An 8 W, 254 nm tube hangs in a duct from a cap that is lifted off by hand at each lamp change, and no more than 0.2 µW/cm² may escape at 200 mm, so the joint between the cap and the duct's flat face needs this seal. From the cap's centre, the 1.5 mm edges of its two sides stand 15.5 to 17 mm out and run 366 mm long; at each end a flat foot 31 mm wide lies from 181.5 to 205 mm out, with an M4 thumb screw at 194 mm. The openings in the duct's face reach 178 mm lengthways and 11 mm sideways, and the fitted cap stands 1 mm off the face. It works in room air, and 600 are needed a year.

UV falls on the inner edge, which rules out common foams that crumble under it. Silicone sponge stands it. The piece is die cut from 1.5 mm self-adhesive sheet and stays on the duct when the cap comes off. Closing to 1 mm squeezes it by a third, so the cap's thin edges sink in and leave no straight gap.

It measures 410 x 36 mm outside, with one 359 x 26 mm opening round both holes in the duct. The long strips are 5 mm wide, and the cap's edges land 2.5 mm from their inner side. The ends are solid for 25.5 mm, so each foot lies wholly on sponge, pierced only by a 4.5 mm hole for its screw.

CAD program (build123d, mm):

```python
"""Cap gasket. Seals the light in under the cap's rim"""

from build123d import *

CLEAR_M4 = 4.5
GASKET = 1.5
CAP_L = 366
CAP_W = 34
CAP_FOOT = 22
CAP_SCREWS = [(s * (CAP_L + CAP_FOOT) / 2, 0) for s in (-1, 1)]
CUT = Mode.SUBTRACT

with BuildPart() as gasket:
    with BuildSketch():
        RectangleRounded(CAP_L + 2 * CAP_FOOT, CAP_W + 2, 3)
        RectangleRounded(CAP_L - 7, CAP_W - 8, 1, mode=CUT)
        with Locations(*CAP_SCREWS):
            Circle(CLEAR_M4 / 2, mode=CUT)
    extrude(amount=GASKET)

result = gasket.part
```
